Design the upright shaft of a hand coffee grinder. Datum: the top face of the upper bearing, with the grind at mid-setting; the shaft moves 1.5 mm up and down from there.

- Upper bearing: 8 mm bore, from 0 down to −30.5 mm. The shaft is inserted from below.
- Lower bush: 8 mm bore, −81.5 to −87 mm.
- Cone burr: 8 mm bore, driven by a 2.5 mm cross pin at −77 mm.
- On the upper bearing lies a washer, 1.6 mm thick with a 7.1 mm bore. On it rests a 3 mm nut with eight notches, from which the shaft hangs. One notch may move the shaft 0.12 mm at most.
- Locking tab, underside at +17.6 mm, then crank: together 4 mm thick, with 4.2 mm square holes.
- An M4 cap nut clamps both; its thread starts 2 mm above the crank.

A jam puts 4.1 N m through it. The cone may wander only a few hundredths. Dry coffee; 20,000 a year.

The diameters step down towards the top, so the shaft enters from below and everything above drops on. It is 117.1 mm long, turned from 42CrMo4 bar that is bought hardened and tempered.

The journal is ground to 7.94 mm, which gives 0.06 mm of play. It ends 3 mm below the datum, so even at the top of its travel it stays clear of the washer, whose 7.1 mm bore it can't enter. The tail reaches −89 mm and fills the bush at every setting.

The nut's thread is 1/4-28 UNF: 0.907 / 8 = 0.113 mm a notch. Its core leaves room for the square, whose corners are turned to 5.2 mm so that the nut passes over.

The square is 4.1 mm across. A jam twists it with about 4,100 / (0.208 × 4.1³) = 286 MPa, which is why the steel is tempered alloy. It is 4.5 mm long, through tab and crank, with a shoulder beneath for the clamp. A 6 mm M4 end takes the cap nut.

The model, in FreeCAD:

```python
"""Shaft, upright, with z = 0 at its lower end; at mid-setting the upper bearing's top face, the brief's datum, is at z = 89."""

import FreeCAD as App
import Part
from FreeCAD import Vector

BOARD_T = 10
BOX_H = 77
HUB_H = 6
RING_H = 25
EAR_T = 4
REGISTER_H = 3
DROP, COARSEST = 1.5, 3  # how far the cone hangs below burr contact: as set, and at most
TUBE_TOP = 50.5
BEARING_D = 8
THREAD = 6.35
BEARING_PLAY = 0.06
SHAFT_CHAMFER = 0.5
JOURNAL_LEAD = 1.4
THREAD_LEAD = 0.3
TAIL_L = 9
DRIVE_HOLE = 4.2
DRIVE_PLAY = 0.1
DRIVE_D = 5.2
DRIVE_L = 4.5
SQUARE, JOURNAL_D = DRIVE_HOLE - DRIVE_PLAY, BEARING_D - BEARING_PLAY
STUD = 4
STUD_L = 6
CROSS_PIN_D = 2.5
THRUST_T = 1.6
NUT_T = 3
TAB_GAP = 13
TOP_Z = BOARD_T + BOX_H
RING_Z = TOP_Z - EAR_T
BRIDGE_Z = RING_Z + RING_H - REGISTER_H
CONE_Z = RING_Z - DROP
SHAFT_Z = CONE_Z - HUB_H - TAIL_L
CROSS_PIN_Z = CONE_Z - HUB_H / 2
THRUST_Z = BRIDGE_Z + TUBE_TOP
NUT_Z = THRUST_Z + THRUST_T
TAB_Z = NUT_Z + NUT_T + TAB_GAP
JOURNAL_END = THRUST_Z - COARSEST - SHAFT_Z
DRIVE_FROM = TAB_Z - SHAFT_Z
STUD_FROM = DRIVE_FROM + DRIVE_L
SHAFT_L = STUD_FROM + STUD_L


def shaft_section():
    journal, thread, drive, stud, c = JOURNAL_D / 2, THREAD / 2, DRIVE_D / 2, STUD / 2, SHAFT_CHAMFER
    return [(0, 0), (journal - c, 0), (journal, c), (journal, JOURNAL_END - JOURNAL_LEAD), (thread, JOURNAL_END),
            (thread, DRIVE_FROM - THREAD_LEAD), (thread - THREAD_LEAD, DRIVE_FROM), (drive, DRIVE_FROM), (drive, STUD_FROM),
            (stud, STUD_FROM), (stud, SHAFT_L - c), (stud - c, SHAFT_L), (0, SHAFT_L)]


def square_bar(side):
    return Part.makeBox(side, side, DRIVE_L, Vector(-side / 2, -side / 2, DRIVE_FROM))


drive_flats = square_bar(2 * THREAD).cut(square_bar(SQUARE))
cross_pin_hole = Part.makeCylinder(
    CROSS_PIN_D / 2, 2 * BEARING_D, Vector(-BEARING_D, 0, CROSS_PIN_Z - SHAFT_Z), Vector(1, 0, 0)
)

points = [Vector(r, 0, z) for r, z in shaft_section()]
section = Part.Face(Part.makePolygon(points + points[:1]))
shaft = section.revolve(Vector(0, 0, 0), Vector(0, 0, 1), 360)
shaft = shaft.cut(drive_flats).cut(cross_pin_hole).removeSplitter()

result = shaft
Part.show(result)
```
